In a hand-set film brake, a coil spring presses a disc down. A knurled nut above the spring sets the force, and a cam lever above the nut takes it off. Design the piece between nut and cam.

Heights are from the disc's top, where the spring stands. A fixed stem, 20 mm in diameter, rises from 34 to 149 and passes through everything. The lever's cam is 6 mm thick, swings in a slot through the stem, and turns on a pin at 136. Its flats lie 44 mm below the pin with the brake on and 32.5 mm with it off. The nut is M27 x 1.5 and 18 mm tall; with the brake on, its underside must be settable from 49 to 70. The spring is 31 mm inside and 70 mm long when free.

Up to 350 N pushes the nut upward. Turning the nut must not turn your piece. 400 a year.

The piece slides 11.5 mm on the stem, carries a thread and is rubbed by a cam, so it is a turned sleeve of C45, blackened.

- The 20.2 mm bore guides it on the stem. The M27 x 1.5 thread outside leaves 2 mm to the spring all round.
- With the brake on, it reaches from 38 to 107 mm. The thread runs from 38 to 85, so even at the top of its range the nut holds on 15 mm of thread. A 3 mm relief follows, under the head.
- The head is 33 mm across. A slot 7 mm wide and 15 deep crosses its top, with the floor at 92, where the cam's far flat lies. With the brake on or off, the 6 mm cam sits in that slot and stops the sleeve from turning with the nut. Below the floor 4 mm of steel remain.
- The brake's off position sets the slot's depth. The cam's flat is then at 103.5, but the spring lifts the nut no higher than 70. With the nut set above 61.5, a slot only 3 mm deep would drop clear of the cam, by 8.5 mm at the top setting; the sleeve could then turn with the nut, and the cam would come back down on the rim. With 15 mm the head's top is at 107, and even at the top setting the slot holds the cam by 3.5 mm. Where the sleeve rises its full 11.5 mm, the head's top comes to 118.5, still 17.5 below the pin's axis.

As the lever swings, the cam rides over its corner and touches along a line, so the slot is induction-hardened.

The part in build123d (millimetres):

```python
"""Spring sleeve. Slides on the stem and carries the tension nut on its M27 x 1.5 thread. The cam lies in its slot with the brake on or off, so that it can't turn with the nut. The disc's top, where the spring stands, is z = 1058."""

from build123d import *

LEAD = 0.5  # lead-in chamfer
SLEEVE_D = 27
SLEEVE_Z = 1096
SLEEVE_HEAD = (33, 4)
SLEEVE_SLOT = 15  # holds the cam even where the spring doesn't lift the sleeve
CAM_Z = 1150
STEM_D = 20
CAM_T = 6


def across(x):
    return Plane.YZ.offset(x)


def outline(plane, *points, grow=0):
    """A sketch through points; a third number rounds that corner."""
    with BuildSketch(plane) as sketch:
        Polygon(*[p[:2] for p in points], align=None)
        for p in points:
            if len(p) > 2:
                fillet(sketch.vertices().sort_by_distance(p[:2])[0], p[2])
        if grow:
            offset(amount=grow, kind=Kind.INTERSECTION)
    return sketch.sketch


def oblong(plane, a, b, r=0):
    """A rectangle from a[0] to a[1] and from b[0] to b[1]."""
    return outline(plane, *[(u, v, r) if r else (u, v) for u, v in ((a[0], b[0]), (a[1], b[0]), (a[1], b[1]), (a[0], b[1]))])


def both(size, middle=0):
    return middle - size / 2, middle + size / 2


def pierce(sketch, depth=3000):
    """Cuts the sketch out, depth to both sides of its plane."""
    extrude(sketch, depth, both=True, mode=Mode.SUBTRACT)


def turned(*points):
    """Half the section of a round piece about z, as (diameter, z); a third number chamfers that corner."""
    with BuildSketch(Plane.XZ) as sketch:
        Polygon(*[(p[0] / 2, p[1]) for p in points], align=None)
        for p in points:
            if len(p) > 2:
                chamfer(sketch.vertices().sort_by_distance((p[0] / 2, p[1]))[0], p[2])
    return sketch.sketch


with BuildPart() as sleeve:
    bore, neck, top = STEM_D + 0.2, CAM_Z - SLEEVE_HEAD[1], CAM_Z + SLEEVE_SLOT
    revolve(turned((bore, SLEEVE_Z, LEAD), (SLEEVE_D, SLEEVE_Z, 1), (SLEEVE_D, neck - 3), (SLEEVE_D - 2.4, neck - 3), (SLEEVE_D - 2.4, neck), (SLEEVE_HEAD[0], neck), (SLEEVE_HEAD[0], top, LEAD), (bore, top, LEAD)), Axis.Z)
    pierce(oblong(across(0), both(CAM_T + 1), (CAM_Z, top + 2), 0.5))

result = sleeve.part
```
